The chemical cupboard of a wet bench has an opening 580 mm wide and 524 mm high, closed by two leaves; this part is the right-hand one, which has no latch and is held shut by the other. In mm from the opening's lower right corner, its two hinges have their pins 1 inside the jamb at heights 73 and 451, each with two M4 screws 13.5 from the pin and 28 apart, while the other leaf's edge stands 1 beyond the opening's middle. It carries a bow handle with M5 threads 92 apart, and on its back a polypropylene strip that reaches behind the other leaf; it swings by hand through 169 degrees, bears little more than its own weight and meets splashes and dilute chemical fumes; 20 are needed a year.

A flat leaf of 10 mm polypropylene, 287 x 520 mm, is enough, as the frame round the opening does the stiff work. PP resists the fumes, and the strip that catches behind the other leaf can be welded straight to it. The router cuts the outline and holes together.

The leaf is 2 mm smaller than the opening at its top, bottom and hinge side. If it alone warmed by 20 K, its height would grow 520 x 0.00015 x 20 = 1.6 mm, so it would still swing free.

Four holes for the hinges are tapped M4 through the full 10 mm, 12.5 mm from the edge. The leaf weighs 0.287 x 0.52 x 0.01 x 905 = 1.35 kg. Hanging 145 mm from the pins, it pulls on hinges 378 mm apart with only about 5 N.

The handle's two 5.5 mm holes lie 38 mm from the free edge, some 250 mm from the pins, so a light pull opens the leaf. Its screws come from behind.

The model, in build123d:

```python
"""Tall right door, seen from the front with y up. The origin is the middle of its back, 145.5 to the left of the opening's lower right corner and 262 above it."""

from build123d import *

WALL = 10  # polypropylene sheet
CORNER = 4  # radius of the leaf's corners
GAP = 2  # round doors and loose panels
OPENINGS = {"Tall": (-550, 30, 96, 620), "Low": (95, 550, 96, 435)}
HINGE_HOLES = (27, 28)
HINGE_IN = 73
HANDLE_HOLES = 92
HANDLE_AT = {"Tall": (39, 357), "Low": (33, 265)}  # from the meeting line; height
LATCH_BARREL = 44
LATCH_OFF = 51
LATCH_IN = 33
CLEAR = {3: 3.4, 4: 4.5, 5: 5.5, 6: 6.6, 8: 9, 10: 11}  # clearance holes
CUT = Mode.SUBTRACT


def middle(span):
    return (span[0] + span[1]) / 2, (span[2] + span[3]) / 2


def extent(span):
    return span[1] - span[0], span[3] - span[2]


def grown(span, by):
    return span[0] - by, span[1] + by, span[2] - by, span[3] + by


def own(span, z=0):
    """The sketch plane on which a panel, drawn in the cabinet's coordinates, lies about its own middle."""
    u, v = middle(span)
    return Plane(origin=(-u, -v, z))


def corners(centre, pitch):
    """The places of a pattern of four, or of two where one pitch is nought."""
    return sorted({(centre[0] + a * pitch[0] / 2, centre[1] + b * pitch[1] / 2) for a in (-1, 1) for b in (-1, 1)})


def area(span, radius=0, mode=Mode.ADD):
    with Locations(middle(span)):
        if radius:
            RectangleRounded(*extent(span), radius, mode=mode)
        else:
            Rectangle(*extent(span), mode=mode)


def holes(places, d):
    with Locations(*places):
        Circle(d / 2, mode=CUT)


def leaf_span(pair, side):
    x0, x1, z0, z1 = grown(OPENINGS[pair], -GAP)
    split = (x0 + x1) / 2
    return (x0, split - GAP / 2, z0, z1) if side < 0 else (split + GAP / 2, x1, z0, z1)


def hinge_places(pair, side):
    span = OPENINGS[pair]
    return [(span[side > 0] - side * GAP / 2, z) for z in (span[2] + HINGE_IN, span[3] - HINGE_IN)]


def hinge_holes(pair, side, on_door):
    return [(x + (-side if on_door else side) * HINGE_HOLES[0] / 2, z + k * HINGE_HOLES[1] / 2) for x, z in hinge_places(pair, side) for k in (-1, 1)]


def handle_place(pair, side):
    return middle(OPENINGS[pair])[0] + side * HANDLE_AT[pair][0], HANDLE_AT[pair][1]


def latch_places(pair):
    span = OPENINGS[pair]
    return [(middle(span)[0] - LATCH_OFF, z) for z in (span[2] + LATCH_IN, span[3] - LATCH_IN)]


pair = "Tall"
side = 1

span = leaf_span(pair, side)
with BuildPart() as leaf:
    with BuildSketch(own(span)):
        area(span, CORNER)
        holes(hinge_holes(pair, side, True), 4)
        holes(corners(handle_place(pair, side), (0, HANDLE_HOLES)), CLEAR[5])
        if side < 0:
            holes(latch_places(pair), LATCH_BARREL + 0.4)
    extrude(amount=WALL)

result = leaf.part
```
